A toy robot's eyes are two glowing rings in a dark face plate, and this part makes the glow even. Take the point midway between the eyes, on the back of the face plate, as datum. The plate is 1.5 mm thick. Centred 18.7 mm to each side it has a ring-shaped opening, 21 mm outside and 14.4 mm inside, crossed level by a 2.4 mm bridge. Behind each eye an opaque light well, 22.6 mm inside and 25.2 mm outside, presses forward and leaves 1.2 mm behind the plate. Four white lamps sit at the bottom of each well, 10 mm further back. The space behind the plate is about 81 × 41 mm. There is no load but the clamping, and small fingers on the front. One a robot, 60,000 a year.

Four separate lamps must look like one ring, so the light has to scatter close to the eye. I use milky polystyrene, which scatters well and moulds cleanly in thin sections.

The openings make four loose arcs. Standing them on one common plate turns them into a single piece that fits either way up. It can still go in back to front, because the arcs, 20.8 mm outside, drop into the 22.6 mm light wells. The openings in the face then stay empty, so the assembler checks that the arcs fill them before the wells go on. The plate is 1.2 mm thick, 63 mm long and 25.6 mm wide with round ends, so it covers the rims of both light wells. The wells clamp it against the face plate, and it needs no screw or glue.

The arcs rise 1.5 mm and end flush with the face, which leaves no groove for dirt. They are 0.1 mm smaller than the openings on every side: 20.8 mm outside, 14.6 mm inside, with a gap of 2.6 mm at the bridge. The gate is on the plate's edge, where it is hidden.

CAD program (CadQuery, mm):

```python
"""Eye diffuser. y is up and z forward; the datum, midway between the eyes on the back of the face plate, is at (0, -3.5, 34)."""

import cadquery as cq

WALL = 1.5
EYE_X, EYE_Y = 18.7, -3.5
EYE_D, EYE_BORE, EYE_GAP = 21, 14.4, 2.4
VISOR_FACE = 35.5
DIFFUSER = 1.2
BAFFLE_BORE = 22.6


def eye_arcs(z, height, grow=0):
    """Two rings, each split level into an upper and a lower arc."""
    eyes = cq.Workplane("XY", origin=(0, 0, z)).pushPoints(
        [(EYE_X, EYE_Y), (-EYE_X, EYE_Y)]
    )
    rings = eyes.circle(EYE_D / 2 + grow).extrude(height)
    bores = (
        cq.Workplane("XY", origin=(0, 0, z))
        .pushPoints([(EYE_X, EYE_Y), (-EYE_X, EYE_Y)])
        .circle(EYE_BORE / 2 - grow)
        .extrude(height)
    )
    gaps = (
        cq.Workplane("XY", origin=(0, 0, z))
        .pushPoints([(EYE_X, EYE_Y), (-EYE_X, EYE_Y)])
        .rect(EYE_D + 2, EYE_GAP - 2 * grow)
        .extrude(height)
    )
    return rings.cut(bores).cut(gaps)


back = VISOR_FACE - WALL
diffuser = (
    cq.Workplane("XY", origin=(0, EYE_Y, back - DIFFUSER))
    .slot2D(2 * EYE_X + BAFFLE_BORE + 3, BAFFLE_BORE + 3)
    .extrude(DIFFUSER)
    .union(eye_arcs(back, WALL, -0.1))
)

result = diffuser
```
